This piece carries the left end of a small router's beam on a rail below. Datum: the beam's lead screw; u forward, w up.

Inner face:
- Beam end, u −9 to 24, w ±36: M6 at (0, ±28.5) in dowels 8 across, 3 proud.
- Roller axles, spigot 8 x 2 with M4: (3, −181), (57, −181), (30.5, −152).
- Nut with upright tenon 13 x 7 x 3 and countersunk M4: (43.5, −166.5).
- A 10 x 22 x 6 thrust bearing at (0, 0), flush.

Outer face: NEMA 17 motor at (0, 0), pilot 22 x 1.8, M3 on a 31 square; a 0.2 shim parts it from the bearing. The beam's M6 screws have flange heads 13.6 across.

A 7 mm conduit passes at (3.3, 37.3). The foot enters a 14 mm slot and has u −10 to 70, down to w −200. Above w 23.5 an arm sweeps behind u −10; below, the carriage's edge, u −18 to −10, stops against the inner face. A 2.2 radius fills the corner between arm and edge.

Side load 15 N at the beam. 400 a year.

Pilot, shim and bearing stack to 1.8 + 0.2 + 6 = 8 mm, so an 8 mm plate holds motor and bearing in one bore, with the bearing flush. It also passes the 14 mm slot with 3 mm a side. I mill it from 6061 and powder coat it with the seats masked.

The leg is 45.7 wide. With the foot held square, 15 N sways it 15 x 166.5³/(12 x 69,000 x 1,950) = 0.04 mm. The foot widens to 77 to take the three rollers.

At w 20.5 the rear edge steps forward from u −20.5 to −9. The arm passes above the step, and there is solid plate below it for the carriage's edge. A step at w 22.3 would clear the arm too, but the 2.2 radius under the arm reaches down to w 21.3, and would strike the step's inner edge up to 0.5 mm before the carriage's edge lands. At u −10 the step's own corner radius lifts it to w 20.9, which is still 0.4 mm below the arm's radius. The step's outer corner is rounded to 5, which leaves 2 mm of wall round the motor screw's sunk head.

The lower dowel seat is round and the upper one a slot 1 mm longer, so spacing errors do not jam. Motor screws sink 4 mm into the inner face. A small eye with a 7.7 hole guides the conduit. A flange head on the upper M6 screw would be in its way: their axes are 9.4 apart and need 6.8 + 3.5 = 10.3, so they would overlap by 0.9 mm. I ask the beam's designer to give that one screw a plain button head, 10.5 across, which clears the conduit by 9.4 − 5.25 − 3.5 = 0.65 mm. The plate's 7 mm hole suits it, and leaves the head 1.75 mm to bear on all round.

The model, in OpenSCAD, shows no screws:

```openscad
// Left upright. X is u and Y is w, from the beam's lead screw; the inner face is at z = 0 and the outer face at z = 8.

$fn = 96;
eps = 0.01;

PLATE = 8;
PORT = 28.5;  // lead screw to each track and its M6 port
TRACK_R = 5.5;
DOWEL = [6.3, 8, 8];  // a hollow dowel round each frame screw sets the plate to the tracks: bore, outside, length
DOWEL_PROUD = 3;
DOWEL_SLOT = 1;  // the second seat of each pair is so much longer toward the first, and only sets the angle
ROLLER_ROOT_D = 17;
ROLLER_AT = PORT - TRACK_R - ROLLER_ROOT_D / 2;
THRUST_BEARING = [10, 22, 6];
PRESS = 0.01;  // of the bearing in its N7 seat
SEAT_FIT = 0.03;  // play round a spigot, tenon or dowel
SPIGOT_ROOM = 0.3;  // and under its end
THRUST_SEAT_D = THRUST_BEARING[1] - PRESS;
AXLE_SEAT_D = 8;
AXLE_SPIGOT = 2;
THROW = 0.5;
NUT_TENON = [13, 7];
NUT_SPIGOT = 3;
LEAD_IN = 0.4;
COUNTERSINK = 9;  // ISO 10642 M4
CLEAR_3 = 3.4;  // ISO 273
CLEAR_4 = 4.5;
CLEAR_6 = 7;  // coarse for M6, which follows its dowel along the slot
MOTOR_HOLES = 31;
PILOT_D = 22;
PILOT_SEAT_D = PILOT_D + SEAT_FIT;
MOTOR_HEAD_D = 6;  // counterbores of the mounting screws
MOTOR_HEAD_DEPTH = 4;
Y_SCREW_Z = 41.5;
X_SCREW_Z = 208;
BEAM_HALF = 36;
BEAM_BACK = 24;
BEAM_OPEN = -9;
BEAM_R = 16;
GROOVE_AT = 3.3;
GROOVE_DEPTH = 2.2;
CONDUIT_D = 7;
CONDUIT_AT = BEAM_HALF - GROOVE_DEPTH + CONDUIT_D / 2;
EYE_R = 6.7;
EYE_HOLE = 7.7;
EYE_AT = CONDUIT_AT + 0.2;
MARGIN = 1.2;  // plates stand proud of the section that they close
UPRIGHT_REAR = -20.5;
UPRIGHT_SHOULDER = 20.5;  // the shoulder stays below the radius under the carriage's arm, which reaches down to 21.3
SHOULDER_R = 8;
REAR_KNEE = -65;
FRONT_KNEE = -50;
KNEE_R = 45;
ANKLE = -117;
FOOT_REAR = -8.5;
FOOT_FRONT = 68.5;
FOOT_BOTTOM = -190;
FOOT_MID = (FOOT_REAR + FOOT_FRONT) / 2;
FOOT_AXIS = Y_SCREW_Z - X_SCREW_Z;
Y_ROLLER_SPAN = 54;
Y_ROLLERS = [for (p = [[-1, -1], [1, -1], [0, 1]])
    [FOOT_MID + p.x * Y_ROLLER_SPAN / 2, FOOT_AXIS + p.y * ROLLER_AT]];
Y_NUT_AT = [FOOT_MID + Y_ROLLER_SPAN / 4, FOOT_AXIS];
PORTS = [[0, PORT], [0, -PORT]];
MOTOR_SQUARE = [for (i = [-1, 1], j = [-1, 1]) [i * MOTOR_HOLES / 2, j * MOTOR_HOLES / 2]];
Y_SEATS = [Y_ROLLERS[0], Y_ROLLERS[1], Y_ROLLERS[2] + [THROW, 0]];

// Places on the plate's upper face.
module top(points) {
    for (p = points) translate([p.x, p.y, PLATE]) children();
}

// Places on the plate's lower face, looking out of it.
module under(points) {
    for (p = points) translate([p.x, p.y, 0]) rotate([180, 0, 0]) children();
}

// A flat-bottomed hole down from z = 0, with a 45 degree lead-in; slot is the distance between its end centres along Y.
module hole(d, depth, lead_in = 0, slot = 0) {
    hull() for (j = [-1, 1])
        translate([0, j * slot / 2, -depth]) cylinder(d = d, h = depth + eps);
    if (lead_in > 0)
        hull() for (j = [-1, 1])
            translate([0, j * slot / 2, -lead_in])
                cylinder(r1 = d / 2, r2 = d / 2 + lead_in + eps, h = lead_in + eps);
}

module through(d, lead_in = 0) {
    hole(d, PLATE + eps, lead_in);
}

// The arc that rounds corner c = [x, y, radius] between its neighbours.
function arc(before, c, after, steps = 24) =
    let (
        p = [c.x, c.y],
        to = p - [before.x, before.y],
        from = [after.x, after.y] - p,
        d = to / norm(to),
        turn = atan2(cross(to, from), to * from),
        side = sign(turn),
        centre = p - d * c.z * tan(abs(turn) / 2) + side * c.z * [-d.y, d.x],
        start = atan2(d.y, d.x) - 90 * side
    )
    [for (k = [0 : steps])
        let (a = start + turn * k / steps) centre + c.z * [cos(a), sin(a)]];

// A face from corners [x, y, radius].
module rounded(corners) {
    n = len(corners);
    polygon([for (i = [0 : n - 1])
        each arc(corners[(i + n - 1) % n], corners[i], corners[(i + 1) % n])]);
}

module roller_seats() {
    through(4);
    hole(AXLE_SEAT_D, AXLE_SPIGOT + SPIGOT_ROOM, LEAD_IN);
}

// A round seat and a slot for the profile's pair of dowels.
module dowel_seats() {
    under([PORTS[1]]) hole(DOWEL[1] + SEAT_FIT, DOWEL_PROUD + SPIGOT_ROOM, LEAD_IN);
    under([PORTS[0]]) hole(DOWEL[1] + SEAT_FIT, DOWEL_PROUD + SPIGOT_ROOM, LEAD_IN, DOWEL_SLOT);
}

// The lead nut's seat; the thread runs along X.
module nut_seat() {
    under([Y_NUT_AT])
        hole(NUT_TENON[1], NUT_SPIGOT + SPIGOT_ROOM, LEAD_IN, NUT_TENON[0] - NUT_TENON[1]);
    top([Y_NUT_AT]) through(CLEAR_4, (COUNTERSINK - CLEAR_4) / 2);
}

// The motor stands on the upper face; the thrust bearing is pressed in flush from below.
module direct_motor_seat() {
    top([[0, 0]]) hole(PILOT_SEAT_D, PLATE - THRUST_BEARING[2], LEAD_IN);
    under(MOTOR_SQUARE) {
        through(CLEAR_3);
        hole(MOTOR_HEAD_D, MOTOR_HEAD_DEPTH);
    }
    under([[0, 0]]) through(THRUST_SEAT_D, LEAD_IN);
}

// Adds the conduit's eye to a plate that closes the channel section.
module with_eye() {
    offset(r = -2.2) offset(delta = 2.2) {
        children();
        translate([GROOVE_AT, EYE_AT]) circle(EYE_R);
    }
}

module upright_outline() {
    front = BEAM_BACK + MARGIN;
    crown = BEAM_HALF + MARGIN;
    with_eye() rounded([
        [UPRIGHT_REAR, REAR_KNEE, KNEE_R],
        [FOOT_REAR, ANKLE, 10],
        [FOOT_REAR, FOOT_BOTTOM, 3],
        [FOOT_FRONT, FOOT_BOTTOM, 3],
        [FOOT_FRONT, ANKLE, 5],
        [front, FRONT_KNEE, KNEE_R],
        [front, crown, BEAM_R + MARGIN],
        [BEAM_OPEN, crown, 1],
        [BEAM_OPEN, UPRIGHT_SHOULDER, 2.2],
        [UPRIGHT_REAR, UPRIGHT_SHOULDER, SHOULDER_R - 3]
    ]);
}

module upright_seats() {
    dowel_seats();
    under(Y_SEATS) roller_seats();
    nut_seat();
}

difference() {
    linear_extrude(PLATE) upright_outline();
    top(PORTS) through(CLEAR_6);
    top([[GROOVE_AT, EYE_AT]]) through(EYE_HOLE);
    direct_motor_seat();
    upright_seats();
}
```
